We need the sliding contact of a printed potentiometer, which tells a small servo where its slider stands. It joins two carbon strips electrically.

Datum: the slider's flat underside at its middle, X along the travel. The strips lie 0.76 mm below that face, 1.1 mm wide, with centrelines at Y ±1.0 mm. The slider can float 0.05 mm up or down, and contact must not break. Two plastic pegs, 0.6 mm across, stand at X −1.2 and X 0.6 on the centreline. Once the contact is on, their ends are staked into heads 1.0 mm across and 0.2 mm high. Runners 0.6 mm wide occupy the centreline beyond X ±2.35. The underside is 5.6 mm long and 3.09 mm wide; stay within it.

It travels 9.1 mm in both directions at about 0.1 s a sweep. Press lightly, since the carbon wears. The air may be damp. 100,000 a year.

Light, steady pressure over a moving gap calls for long, thin springs. Phosphor bronze strip, 0.08 mm thick, is springy and conducts well. A progressive die stamps and bends it, and gold over nickel keeps the contacts clean in damp air.

A cross bar, 2.6 mm wide, carries two fingers for each strip, so one can lift over a speck while the other keeps contact. Each is 0.24 mm wide. A pair covers 0.6 mm of the 1.1 mm strip, which leaves 0.25 mm each side for misplacement.

The fingers slope down at 13° and touch about 3 mm beyond their bend. The tips then turn up again, so they slide both ways without digging in. They are formed to stand nearly 0.4 mm further out when free, far more than the slider's float. I estimate 0.015 N a finger, to be tested.

A tongue, 1.1 mm wide, runs between the pairs. Its two 0.7 mm holes drop over the pegs, whose staked heads then hold it to the slider. The fingers press just beyond the tongue's end, so without the heads it would tip off.

CAD program (CadQuery, mm):

```python
"""Wiper. A cross bar with a tongue for the pegs and two spring fingers for each strip. Its face at z = 0 lies on the slider.
The fingers are drawn as they sit; free, they stand nearly 0.4 further out, which takes up the slider's play and the
board's layers. Bar and tongue spring with them, and each finger presses with about 0.015 N."""

from math import cos, radians, sin, tan
import cadquery as cq

STRIP_PITCH = 2.0
STRIP_YS = [side * STRIP_PITCH / 2 for side in (1, -1)]
CARBON_T = 0.04
FOOT_Z = 0.8
PEGS = (-1.2, 0.6)
WIPER_T, WIPER_X0, BAR_L, TONGUE_W, TONGUE_L = 0.08, -2.25, 0.45, 1.1, 3.45
FINGER_W, FINGER_SLIT, FINGER_ROOT, FINGER_ANGLE, FINGER_TIP, BEND_R = 0.24, 0.12, 0.6, 13, 0.45, 0.4
PAIR_W = 2 * FINGER_W + FINGER_SLIT
PEG_HOLE_D, CORNER_R = 0.7, 0.08
ONWARD = (False, True, False)


def finger_line():
    """Corners of a finger's middle line, as it sits on the strip: root, knee, contact, tip."""
    angle, radius = radians(FINGER_ANGLE), BEND_R + WIPER_T / 2
    rise = FOOT_Z - CARBON_T - WIPER_T + radius * (1 / cos(angle) - 1)
    knee = cq.Vector(WIPER_X0 + FINGER_ROOT, WIPER_T / 2)
    contact = knee + cq.Vector(rise / tan(angle), rise)
    tip = contact + cq.Vector(cos(angle), -sin(angle)) * FINGER_TIP
    return [cq.Vector(WIPER_X0 + BAR_L, WIPER_T / 2), knee, contact, tip]


def bend_edge(corner):
    """Selects the finger's cross edge at a corner of its profile."""
    return cq.selectors.NearestToPointSelector((corner.x, 0, corner.y))


def make_finger():
    """One finger, centred on y = 0."""
    angle = radians(FINGER_ANGLE)
    # from the middle line to the upper face, at each corner
    offsets = [
        cq.Vector(0, 1),
        cq.Vector(-tan(angle / 2), 1),
        cq.Vector(0, 1 / cos(angle)),
        cq.Vector(sin(angle), cos(angle)),
    ]
    line = finger_line()
    upper = [p + o * (WIPER_T / 2) for p, o in zip(line, offsets)]
    lower = [p - o * (WIPER_T / 2) for p, o in zip(line, offsets)]
    return (
        cq.Workplane("XZ")
        .polyline([(p.x, p.y) for p in lower + upper[::-1]])
        .close()
        .extrude(FINGER_W / 2, both=True)
        # inside of the bends, then outside
        .edges(bend_edge(upper[1]) + bend_edge(lower[2]))
        .fillet(BEND_R)
        .edges(bend_edge(lower[1]) + bend_edge(upper[2]))
        .fillet(BEND_R + WIPER_T)
    )


plan = cq.Workplane("XY", origin=(WIPER_X0, 0, 0))
wiper = (
    plan.box(BAR_L, STRIP_PITCH + PAIR_W, WIPER_T, centered=ONWARD)
    .union(plan.box(TONGUE_L, TONGUE_W, WIPER_T, centered=ONWARD))
    .edges("|Z")
    .edges("<X or >X")
    .fillet(CORNER_R)
    .cut(cq.Workplane("XY").pushPoints([(x, 0) for x in PEGS]).circle(PEG_HOLE_D / 2).extrude(WIPER_T))
)

finger = make_finger()
for y in [strip + side * (FINGER_W + FINGER_SLIT) / 2 for strip in STRIP_YS for side in (-1, 1)]:
    wiper = wiper.union(finger.translate((0, y, 0)))

result = wiper
```
